Cable harnesses run along the links of a robot arm and must be held every few hundred millimetres, with nylon ties that a fitter can cut and renew. One piece has to serve at every point.

What it meets:

- Raised pads on castings, and flat faces of castings and plates, at least 80 x 20 mm, each with two M6 threads 60 mm apart and at least 11 mm deep.
- Bundles 9 to 21 mm thick that run along the line of the threads, with their underside at least 10 mm above the pad.
- At some points, a single 9 mm cable that crosses that line at right angles.
- Ties up to 5 mm wide, threaded by hand once the piece is screwed down.

It must hold a 100 N tug, and have no edge that cuts a tie. Twelve go on each robot: 3,600 a year.

A strip of 2 mm mild steel, 14 mm wide, bent into a low bridge does all of this. The top stands 14 mm above the pad and leaves 12 mm clear below, enough to pass a tie under it by hand. A bundle along the bridge is tied round the strip itself.

For a cable that crosses, the top has two 6 mm holes, 13 mm apart. The tie goes down one and up the other, so that it can't slide along.

The feet bring the length to 76 mm, inside the smallest pad. Their 6.6 mm holes are 60 mm apart, and the screw heads clear the bends.

At 3,600 a year, four separate bends on a press brake would cost more than the steel. The blank is therefore cut by laser and formed in a small press, where a simple die makes all four bends in one stroke, with inner radii of 2 mm. A vibratory trough then rounds the edges that touch the ties, and the piece is painted.

The part in CadQuery (millimetres):

```python
"""Tie bridge."""

import cadquery as cq

CLEAR = {6: 6.6}  # ISO 273

BRIDGE, BRIDGE_PITCH = (76, 14, 36, 14, 2), 60  # length, width, top, height, sheet
length, width, top, height, sheet = BRIDGE

BRIDGE_LINE = [(-length / 2, 0), (-top / 2 + sheet, 0), (-top / 2 + sheet, height - sheet),
               (top / 2 - sheet, height - sheet), (top / 2 - sheet, 0), (length / 2, 0)]
UPPER_LINE = [(length / 2, sheet), (top / 2, sheet), (top / 2, height),
              (-top / 2, height), (-top / 2, sheet), (-length / 2, sheet)]


def make_tie_bridge():
    bridge = cq.Workplane("XZ").polyline(BRIDGE_LINE + UPPER_LINE).close().extrude(width / 2, both=True)

    # inside of the bends, then outside
    bridge = (
        bridge.edges("|Y")
        .filter(lambda e: abs(e.Center().x) < top / 2 + 1 and sheet / 2 < e.Center().z < height - sheet / 2)
        .fillet(sheet)
    )
    bridge = (
        bridge.edges("|Y")
        .filter(lambda e: abs(e.Center().x) < top / 2 + 1 and not sheet / 2 < e.Center().z < height - sheet / 2)
        .fillet(2 * sheet)
    )

    return (
        bridge.faces(">Z").workplane(origin=(0, 0, 0))
        .rarray(BRIDGE_PITCH, 1, 2, 1).hole(CLEAR[6])
        .faces(">Z").workplane(origin=(0, 0, 0))
        .rarray(13, 1, 2, 1).hole(6)  # for a tie round a cable that crosses the bridge
    )


result = make_tie_bridge()
```
